Four leads drop from an autosampler's tower through an opening straight above its main board, and liquid that gets into the tower must not follow them. The opening is 51 x 22 mm with 3.5 mm corners and passes through a 7 mm metal plate and a 3 mm deck under it; the tower's side walls stand on the plate 51 mm apart, its back is closed, and a cover leaves its front open only in a 3 mm slot at each side, down to the floor. From the opening's centre the leads are 4 mm thick at (0, 0), 3.4 at (22.8, 2), and 3 at (-22.8, 2) and (-22.8, -6); they get their plugs afterwards, nothing moves, and 1,500 are needed a year.

Rubber can seal the opening and the leads in one piece, and EPDM stands dilute acids, alkalis and alcohol. The leads are threaded before their plugs go on, so plain holes do and no slits are needed.

The plug is 11 mm deep, enough to pass plate and deck. It is 0.4 mm oversize on each side at the top and, with 1 degree of taper, still 0.2 mm at the bottom, so it starts easily and stays squeezed. A pocket from below leaves a 3 mm top and lets the body give as it is pushed in.

A kerb stands 3.5 mm above the plate and laps 3 mm over the opening's long sides. Liquid on the floor in front of it runs out at the front. Liquid behind it is penned in by the tower's back and sides until it stands 3.5 mm deep, and then runs over the kerb's top, past the leads. The kerb is 50.8 mm long, to fit between the tower's walls. With holes of the leads' own diameters, liquid could follow the leads down to the board, most easily at the centre, where the hole lies wholly above the plate and nothing squeezes it shut. So each hole is 0.5 mm smaller than its lead: 3.5 mm at the centre, 2.9 for the 3.4 lead and 2.5 for the two of 3. The leads are wetted with alcohol to pull them through. How tightly the holes seal has to be tested.

CAD program (build123d, mm):

```python
"""Cable seal. It is squeezed into the tower plate and the deck. The four leads are threaded before they get their plugs, through smaller holes that grip them.
Its top stands above the tower's floor, so that a spill in front of it runs out of the front slots again."""

from collections import namedtuple
from build123d import *

Z = Vector(0, 0, 1)
UPRIGHT = (Align.CENTER, Align.CENTER, Align.MIN)
WALL = 3
MOTOR_SIZE = 42
FOUR_CORE = 3.4  # a lead with four cores of 0.14 mm2
TOWER_PLATE_T = 7
CABLE_WAY, SEAL_SQUEEZE, SEAL_KERB = (51, 22), 0.4, 3.5
SIDE_RUN = MOTOR_SIZE / 2 + 1.8
LAMP_RUN_Y = 2
SENSOR_RUN_Y = -6
SEAL_LEADS = [((0, 0), 4), ((SIDE_RUN, LAMP_RUN_Y), FOUR_CORE), ((-SIDE_RUN, LAMP_RUN_Y), 3), ((-SIDE_RUN, SENSOR_RUN_Y), 3)]  # each lead's place and diameter
LEAD_SQUEEZE = 0.5  # each hole is this much smaller than its lead, on the diameter
Bore = namedtuple("Bore", "at along d depth tap thread sink", defaults=(0, 0, 0))


def plain(at, along, d, depth):
    return Bore(Vector(at), along, d, depth)


def drill(holes):
    for hole in holes:
        with Locations(Plane(hole.at, z_dir=hole.along)):
            Cylinder(hole.d / 2, hole.depth, align=UPRIGHT, mode=Mode.SUBTRACT)
            if hole.tap:
                Cylinder(hole.tap / 2, hole.thread, align=UPRIGHT, mode=Mode.SUBTRACT)
            if hole.sink:
                Cone(hole.sink / 2, 0, hole.sink / 2, align=UPRIGHT, mode=Mode.SUBTRACT)


def oblong(x0, x1, y0, y1, r=0, plane=Plane.XY):
    with BuildSketch(plane) as sketch:
        with Locations(((x0 + x1) / 2, (y0 + y1) / 2)):
            RectangleRounded(x1 - x0, y1 - y0, r) if r else Rectangle(x1 - x0, y1 - y0)
    return sketch.sketch


def cable_way(place, grow=0):
    x, y = (size / 2 + grow for size in CABLE_WAY)
    return oblong(-x, x, -y, y, 3.5 + grow, Plane(place))


SEAL_DEPTH = TOWER_PLATE_T + WALL + 1

kerb_x, kerb_y = CABLE_WAY[0] / 2 - 0.1, CABLE_WAY[1] / 2 + 3
with BuildPart() as seal:
    extrude(cable_way(Pos(0, 0), SEAL_SQUEEZE), -SEAL_DEPTH, taper=1)
    chamfer(seal.edges().group_by(Axis.Z)[0], 0.5)
    extrude(oblong(-kerb_x, kerb_x, -kerb_y, kerb_y, 2), SEAL_KERB, taper=1)
    extrude(oblong(-19.5, 19.5, -8.5, 8.5, 2, Plane.XY.offset(-SEAL_DEPTH)), SEAL_DEPTH + 0.5, taper=1, mode=Mode.SUBTRACT)
    drill([plain((*at, SEAL_KERB), -Z, d - LEAD_SQUEEZE, SEAL_KERB + SEAL_DEPTH) for at, d in SEAL_LEADS])

result = seal.part
```
